The motherboard's rear ports need a closing plate that lets warm air out but keeps radio noise in. It lies against the inside of the rear wall, whose inner face is 665 mm behind the ears, and closes a window there from x = -67.3 to 93.5 and z = 4.7 to 39.2. Here x runs from the chassis's middle and z from its underside.

The ports stand on z = 6.6 and end at the wall's inner face:
- two USB stacks, 13.2 wide and 15.6 high, at x = 37 and -0.5
- three network jacks, 16.5 wide and 13.3 high, at x = 18.3, -19 and -39.6

A video plug with its two nuts, 30.4 wide and 8 high, is centred at x = 67, z = 13 and passes right through.

The wall's feet have bends up to z = 3 at both ends of the window. The cover's underside is at z = 42.4. Make 4,000 a year; another board may need another plate.

A separate flat plate lets the rear wall stay the same when the board changes. It is 1 mm galvanised steel from a progressive die, 175.5 x 38.2 mm, and overlaps the window on all sides. Its lower edge at z = 3.2 clears the bends of the wall's feet.

The port openings leave 0.5 to 0.65 mm around the jacks and USB stacks, enough for the board's position to vary without opening wide slots. The video opening is 31.5 x 11 mm, so the nuts pass.

The bare plate would not earth the ports' metal shells: the gaps stay open round the jacks and USB stacks, and the video plug's body merely touches the plate below its opening, with nothing to press it there. Noise could leave along their cables. So a 1.5 mm sheet of conductive foam is fixed with conductive adhesive to the plate's inner face, clear of the vent holes. The foam's openings for the jacks and USB stacks are 1 mm smaller than the shells in width and height, so that it presses on them. The foam's outline runs from x = -49.6 to 85.8 and z = 3.2 to 22.1, and rises to z = 25.2 from x = -10.2 to 46.5, round the USB stacks. It is a part of its own, die-cut and stuck on after the plate is pressed, so the model shows the plate alone. The board ends 3 mm inside the wall; plate and foam take 2.5 mm of that, which keeps the foam 0.5 mm off the board's edge.

The video plug's metal body is 30.8 mm wide, reaches from z = 6.6 to 18.3 and ends at the plate's inner face. The foam's opening there is 29.8 mm wide and reaches from z = 6.6 to 17.8, so that it presses on the body's sides and top. Up to z = 7.5, where the plate stands behind the body, the opening is 30.8 mm wide, so that no foam is trapped between them.

Most of the room left over goes to air: 229 square holes of 2.5 mm, or 229 x 6.25 = 1,430 mm². The webs between them are about as wide as the sheet is thick, which the punches need.

Two collars, drawn from the sheet and tapped M3, lie outside the window. Flush screws through the wall pull the plate flat against it, with no loose nuts.

The model, in CadQuery:

```python
"""IO shield."""

import cadquery as cq

T = 1
REAR = 666
MAIN_Z = 5
PCB = 1.6
REAR_TOP, MESH, MESH_PITCH = 41.4, 2.5, 3.55
VIDEO_X, VIDEO_Z, USB_X, NET_X = 67, 13, (37, -0.5), (18.3, -19, -39.6)
PORT_Z, PORT_PLAY = MAIN_Z + PCB, 0.5

SHIELD_SCREWS = [(x, 20.7) for x in (-71, 97.5)]
COLLAR = {"tap": 3, "h": 1.1}


def front(y):
    return cq.Workplane("XZ", origin=(0, y, 0))


# Square vent holes
cells = [(i, k) for i in range(45) for k in range(4) if k or not 19 <= i <= 24]
cells += [(i, 4) for i in range(45) if not 13 <= i <= 28] + [(i, k) for i in (0, 1) for k in range(5, 10)]
cells += [(i, k) for i in range(41, 45) for k in (5, 6)] + [(i, k) for i in (40, 41, 42, 43) for k in (8, 9)]
vents = [(91 - MESH_PITCH * i, 37.5 - 3.5 * k) for i, k in cells]

collars = (
    front(REAR - 2 * T)
    .pushPoints(SHIELD_SCREWS)
    .circle((COLLAR["tap"] + T) / 2)
    .extrude(COLLAR["h"])
)

shield = (
    front(REAR - T)
    .moveTo(-75, 3.2)
    .rect(100.5 + 75, REAR_TOP - 3.2, centered=False)
    .extrude(T)
    .pushPoints(vents)
    .rect(MESH, MESH)
    .cutBlind(T)
    .pushPoints([(VIDEO_X, VIDEO_Z)])
    .rect(31.5, 11)
    .cutBlind(T)
    .pushPoints([(x, PORT_Z + 15.6 / 2) for x in USB_X])
    .rect(14.5, 15.6 + 2 * PORT_PLAY)
    .cutBlind(T)
    .pushPoints([(x, PORT_Z + 13.3 / 2) for x in NET_X])
    .rect(17.5, 13.3 + 2 * PORT_PLAY)
    .cutBlind(T)
    .union(collars)
    .pushPoints(SHIELD_SCREWS)
    .circle(COLLAR["tap"] / 2)
    .cutBlind(T + COLLAR["h"])
)

# The conductive foam on the inner face is a part of its own
result = shield
```
